Pivot pin for a folding drone arm. All distances run along the pin from the outer face of the fork's first cheek.

- First cheek: 0 to 5.9 mm, with a 9.0 mm square window, corners 2.5 mm.
- Bushed tongue: 6.1 to 21.9 mm, bore 6.0 mm. The pin must press on its first face.
- Second cheek: up to 28 mm, bore 6.0 mm.
- Beyond it lie a disc spring, 5.3 mm bore and 1.35 mm high when pressed, and an M5 lock nut, 6.2 mm high.
- The nut pulls with about 3.7 kN, so that the joint drags with 7 N m. The arm's turning must not undo it.
- Rotor thrust loads the tongue crosswise with 1.8 kN.
- Bronze runs on the pin; outdoors, with spray chemicals.
- We need 900 a year.

The pin has to clamp, pivot and stay still while the arm turns. A square head does the last: 8.85 mm across in the 9.0 mm window, it slides but can't rotate, so the nut sees no turning. It runs from 1.5 mm outside the cheek to 6.1 mm inside, where its shoulder meets the tongue.

The shank is 5.96 mm for a close running fit, and 5.56 mm in an undercut beside the shoulder. Crosswise load gives at most 900 N / 24.3 mm² = 37 MPa of shear, in the undercut. It also bends the shank, which is borne 21.5 mm apart and loaded over the tongue's 15.8 mm less the undercut's 1 mm: 1,800 × (21.5 / 4 − 14.8 / 8) = 6,345 N mm, or 305 MPa on 20.8 mm³. The nut's pull adds 3,700 / 27.9 = 133 MPa, so the middle of the shank is the most heavily loaded section, at 438 MPa. The 3.8 mm relief behind the thread bears 3,700 / 11.3 = 326 MPa. The undercut ends 4.15 mm from the middle of the first cheek and bears 900 × 4.15 / 16.9 + 3,700 / 24.3 = 373 MPa, and about 2.5 times that at the surface of its 0.2 mm corner radius, or 930 MPa. These and the wear call for hardened 420 stainless, which yields at some 1,300 MPa.

The relief starts 1 mm inside the second cheek, so the spring can be drawn up fully. The M5 thread ends at 37 mm, 1.4 mm beyond the nut.

It is turned soft, its head is milled square, and the shank is ground after hardening. The wheel can't leave a sharp corner at the shoulder, and the shank has only 0.02 mm of play a side in the tongue's 6.0 mm bore, so a larger radius there would hold the shoulder off the tongue. The undercut, 1 mm wide and 0.2 mm deep, gives the wheel room to run out. Its corner radius of 0.2 mm ends at the shank's own diameter, inside the bore, so the shoulder bears flat.

The model, in build123d:

```python
"""Hinge pin. Its square head slides in one cheek of the fork, which keeps it from turning with the arm, and presses the bushed tongue on the other.
The nut is set in medium thread lock for 7 N m of drag, about 3.7 kN on the disc spring:
an unlatched arm (10 N m) slows to a halt just short of its folded stop, and a folded one stays folded."""

from build123d import *

EDGE_BREAK = 0.3  # on the outer rim of the head
PIN_D = 6
FORK_W = 28
TONGUE_W = 13.8
BUSH_FLANGE = (14, 1)
PIN_SQUARE, PIN_SQUARE_R, PIN_SQUARE_PLAY, PIN_PROUD = 9, 2.5, 0.15, 1.5  # the pin's head and its window in the fork
TONGUE_FACE = TONGUE_W / 2 + BUSH_FLANGE[1]


def half_section(points):
    """Half of a round piece's section, from (radius, z) corners."""
    with BuildSketch(Plane.XZ) as section:
        with BuildLine():
            Polyline(*points, close=True)
        make_face()
    return section.sketch


PIN_SHOULDER, PIN_RELIEF, PIN_TIP = FORK_W / 2 - TONGUE_FACE, (FORK_W - 1, FORK_W + 0.6), FORK_W + 9
PIN_UNDERCUT = (1, 0.2)  # width and depth; the grinding wheel runs out here, and the corner's radius stays clear of the tongue
UNDERCUT_R = PIN_D / 2 - 0.02 - PIN_UNDERCUT[1]
PIN_SECTION = [(0, PIN_SHOULDER), (UNDERCUT_R, PIN_SHOULDER), (UNDERCUT_R, PIN_SHOULDER + PIN_UNDERCUT[0] - PIN_UNDERCUT[1]),
               (PIN_D / 2 - 0.02, PIN_SHOULDER + PIN_UNDERCUT[0]), (PIN_D / 2 - 0.02, PIN_RELIEF[0]),
               (1.9, PIN_RELIEF[0]), (1.9, PIN_RELIEF[1]), (5 / 2, PIN_RELIEF[1]), (5 / 2, PIN_TIP - 0.6), (1.9, PIN_TIP), (0, PIN_TIP)]

with BuildPart() as pin:  # hardened, and its shank ground
    with BuildSketch(Plane.XY.offset(-PIN_PROUD)):
        RectangleRounded(PIN_SQUARE - PIN_SQUARE_PLAY, PIN_SQUARE - PIN_SQUARE_PLAY, PIN_SQUARE_R)
    extrude(amount=PIN_PROUD + PIN_SHOULDER)
    chamfer(pin.edges().group_by(Axis.Z)[0], EDGE_BREAK)
    revolve(half_section(PIN_SECTION), Axis.Z)
    fillet(pin.edges().filter_by(GeomType.CIRCLE).filter_by(lambda e: abs(e.radius - UNDERCUT_R) < 0.001), PIN_UNDERCUT[1])

result = pin.part
```
